- Closes the top of a robot's camera head against rain. Removed now and then to reach the cameras.
- Datum: the housing's level rim and its centre. The rim's outline is an octagon, 341 × 252 mm. The housing's sides lean inward, 20 degrees at the ends and 12 at front and back, and the lid continues them.
- Camera faces on the four diagonals are set in to 124 from the centre; the lid should shelter them.
- The housing's opening is 296 × 216, with its diagonal sides 108 from the centre.
- A 3 mm foam seal lies on the rim and should be squeezed to 2.
- Eight M4 threads in the rim: (±158, 0), (0, ±116), (±82, ±82). The housing is a nylon print; over the longest span the two parts' holes may differ by 0.9.
- People may press on it. 60 a year.

Sloping sides, ribs and stops in one piece would need a mould, which 60 a year don't justify. The lid is printed in PA12 powder and painted.

It is 13 mm high with a 3 mm top skin. One long rib and two cross ribs, 3 mm thick and 9 deep, stiffen the skin over the opening. The outer border stays solid, to press on the seal and take the screws. On the diagonals it overhangs the camera faces by about 10 mm, as a small brow.

Foam alone would let each screw squeeze it differently. So a stop 8 mm across and 2 mm high surrounds every hole underneath, and the screws pull these hard onto the rim.

The holes are 5 mm for M4, which absorbs 0.9 mm of mismatch shared between the far screws. Counterbores 8 mm wide and deep sink the heads and leave 5 mm of lid and the 2 mm stop under them.

CAD program (FreeCAD, mm):

```python
"""Head lid, at its height on the robot: z = 0 is the ground, and the housing's rim lies at z = 1295; x and y start at the housing's centre."""

import math
import FreeCAD as App
import Part
from FreeCAD import Vector

GASKET = 2
HEAD_Z, HEAD_WAIST, HEAD_RIM, HEAD_TOP, HEAD_WALL = 1190, 1259, 1295, 1310, 3
HEAD_PLANS = {HEAD_Z: (104, 102, 127), HEAD_WAIST: (145, 134, 184), HEAD_TOP: (131, 123, 165)}  # at each height, from the centre to a diagonal side, the front, an end
HEAD_OPENING, LID_SCREWS = (108, 108, 148), [(158, 0), (-158, 0), (0, 116), (0, -116), (82, 82), (82, -82), (-82, 82), (-82, -82)]
LID_HOLE, LID_STOP = 5, 8  # wide for M4: the far screws of the two prints stray by 0.9


def whole(half):
    return [*half, *((-x, y) for x, y in reversed(half) if x)]


def head_plan(z):
    """The head's sizes at a height."""
    low, high = (HEAD_Z, HEAD_WAIST) if z < HEAD_WAIST else (HEAD_WAIST, HEAD_TOP)
    return [a + (b - a) * (z - low) / (high - low) for a, b in zip(HEAD_PLANS[low], HEAD_PLANS[high])]


def octagon(z, sizes):
    flat, nose, side = sizes
    across_corner = flat * math.sqrt(2)
    points = whole([(across_corner - nose, -nose), (side, side - across_corner), (side, across_corner - side), (across_corner - nose, nose)])
    return Part.makePolygon([Vector(x, y, z) for x, y in points + points[:1]])


def head_body(heights):
    return Part.makeLoft([octagon(z, head_plan(z)) for z in heights], True, True)


LID_Z = HEAD_RIM + GASKET

lid = head_body((LID_Z, HEAD_TOP))
opening = Part.Face(octagon(LID_Z, HEAD_OPENING)).extrude(Vector(0, 0, HEAD_TOP - LID_Z - HEAD_WALL))
lid = lid.cut(opening)

# ribs
rib_z = HEAD_TOP - HEAD_WALL - 9
added = [Part.makeBox(2 * HEAD_OPENING[2], HEAD_WALL, 9, Vector(-HEAD_OPENING[2], -HEAD_WALL / 2, rib_z))]
for x in (-30, 30):
    added.append(Part.makeBox(HEAD_WALL, 2 * HEAD_OPENING[1], 9, Vector(x - HEAD_WALL / 2, -HEAD_OPENING[1], rib_z)))

# stops that set the gasket's squeeze
for x, y in LID_SCREWS:
    added.append(Part.makeCylinder(LID_STOP / 2, GASKET, Vector(x, y, HEAD_RIM)))
lid = lid.multiFuse(added).removeSplitter()

bore_depth = HEAD_TOP - LID_Z - 5
for x, y in LID_SCREWS:
    hole = Part.makeCylinder(LID_HOLE / 2, HEAD_TOP - HEAD_RIM + 2, Vector(x, y, HEAD_RIM - 1))
    bore = Part.makeCylinder(4, bore_depth + 1, Vector(x, y, HEAD_TOP - bore_depth))
    lid = lid.cut(hole).cut(bore)

result = lid.removeSplitter()
Part.show(result)
```
